An exoskeleton's electronics and two upright motor drives need a case behind the wearer's back. Depths count rearward from the flat pad it mounts on, heights from the hip pivots, widths from the middle. Four posts with 12 mm noses, 3 long, clamp it to the pad at ±72, heights 112 and 228. The drives stand at ±150, 45 deep; their 54 mm motors rock out to 179 and reach height 262. Below, arms 50 mm tall swing 15 degrees up and down about pivots at ±80, height 0, and pass out sideways between depths 5 and 93. With the arms level, the covers on their backs reach from 36 below the pivots to 50 above, and a 20 mm rod comes down to each arm from its drive at ±150. Between the arms the frame, 100 wide, reaches down to height -25 at depths 26 to 52. A lid with the battery, about 2.5 kg, closes the case at depth 105, on M4 screws at ±183, heights 143 and 222. An 8 mm lamp shows on top at -136, depth 95. One a year.

The drives set the width: 364 mm over the walls, which are 2.5 thick, and 377 over the lid's bosses. That puts the inner face at 179.5, under a millimetre from the rocking motors, so I'd check it on the finished case. The floor lies only 0.5 mm below the frame and needs the same check. The front wall is 3 mm, as long as the posts' noses, and has 12.4 mm holes for them. Where it meets the other walls, the edge is rounded by 6 mm outside and has a 3.5 mm fillet inside, which keeps the full 2.5 mm. A sharp corner inside would leave only 1.4 mm. The floor, 120 mm wide between the side openings, hangs on that edge alone, and about 17 N down on its rear rim would then bring it to the 45 MPa at which PA12 breaks. With the fillet it bears over 50 N.

The lower flanks slant inward and are cut open on both sides. Behind depth 19 the opening reaches up to height 100, and lower down it starts right behind the front wall, so arms and rods swing freely. Four bosses of 11 mm take melted-in M4 inserts for the lid, and a thicker spot carries the lamp. Near the top is a lined opening of 134 x 20 mm.

For a single case a mould makes no sense, and the lid's bosses and the lamp's hole would need slides in one. Sintered PA12 gives them in one tough piece, which is sanded and painted.

The model, in CadQuery:

```python
"""Backpack case.

Built midway between the hip pivots, as seen from behind: X to the right, Y up, Z to the back. The pad, depth 0, is at z = -45.
"""

import cadquery as cq

WALL = 2.5
SHELL_POSTS, POST_FRONT = [(x, y) for x in (-72, 72) for y in (112, 228)], -45
CASE_HALF, CASE_BOTTOM, CASE_CHIN, CASE_FLANK, CASE_SHOULDER, CASE_CROWN, CASE_CORNER = 182, -28, 88, 116, 279, 298, 30
CASE_BACK = 60
HANDLE_Y, HANDLE_L, HANDLE_H = 266, 134, 20
LID_SCREWS = [(x, y) for x in (-CASE_HALF - 1, CASE_HALF + 1) for y in (143, 222)]
LAMP_AT = (-136, 50)


def posts(points, d, z0, z1, on="XY"):
    return cq.Workplane(on).workplane(offset=z0).pushPoints(points).circle(d / 2).extrude(z1 - z0)


def case_outline(inset=0):
    half, corner = CASE_HALF - inset, max(CASE_CORNER - inset, 22)
    chin, bottom = CASE_CHIN - 0.55 * inset, CASE_BOTTOM + inset
    flank, shoulder = CASE_FLANK + 0.3 * inset, CASE_SHOULDER - 0.82 * inset
    return (
        cq.Sketch()
        .segment((half, shoulder), (half, flank))
        .segment((half, flank), (chin, bottom))
        .segment((chin, bottom), (-chin, bottom))
        .segment((-chin, bottom), (-half, flank))
        .segment((-half, flank), (-half, shoulder))
        .arc((-half, shoulder), (0, CASE_CROWN - inset), (half, shoulder))
        .assemble()
        .vertices("<X or >X")
        .fillet(corner)
        .reset()
        .vertices("<Y")
        .fillet(8)
        .reset()
    )


def case_body(inset, z0, r):
    return (
        cq.Workplane("XY", origin=(0, 0, z0))
        .placeSketch(case_outline(inset))
        .extrude(CASE_BACK - z0)
        .faces("<Z")
        .edges()
        .fillet(r)
    )


def handle(grown, z0, z1):
    return (
        cq.Workplane("XY", origin=(0, HANDLE_Y, z0))
        .rect(HANDLE_L + 2 * grown, HANDLE_H + 2 * grown)
        .extrude(z1 - z0)
        .edges("|Z")
        .fillet(5 + grown)
    )


def hip_cut(y0, y1, z0):
    return (
        cq.Workplane("XY", origin=(0, (y0 + y1) / 2, z0))
        .pushPoints([(-125, 0), (125, 0)])
        .rect(130, y1 - y0)
        .extrude(CASE_BACK - z0)
    )


LAMP_Y = CASE_CROWN - 10

case = case_body(0, POST_FRONT, 6)
case = case.cut(case_body(WALL, POST_FRONT + 3, 6 - WALL))  # keeps the rounded edge, on which the floor hangs, as thick as the walls
case = case.union(handle(WALL, POST_FRONT, -10)).cut(handle(0, POST_FRONT, 0))
case = case.cut(posts(SHELL_POSTS, 12.4, POST_FRONT, 0))

# the hip arms and their rods swing out through the slanted walls
case = case.cut(hip_cut(-40, 100, -26)).cut(hip_cut(-40, 34, POST_FRONT + 3))

case = case.union(posts(LID_SCREWS, 11, CASE_BACK - 14, CASE_BACK))
case = case.cut(posts(LID_SCREWS, 5, CASE_BACK - 10, CASE_BACK))

lamp = [LAMP_AT[::-1]]
case = case.union(posts(lamp, 16, LAMP_Y - 5, LAMP_Y + 1, "ZX"))
case = case.cut(posts(lamp, 8.2, LAMP_Y - 6, LAMP_Y + 2, "ZX"))

result = case
```
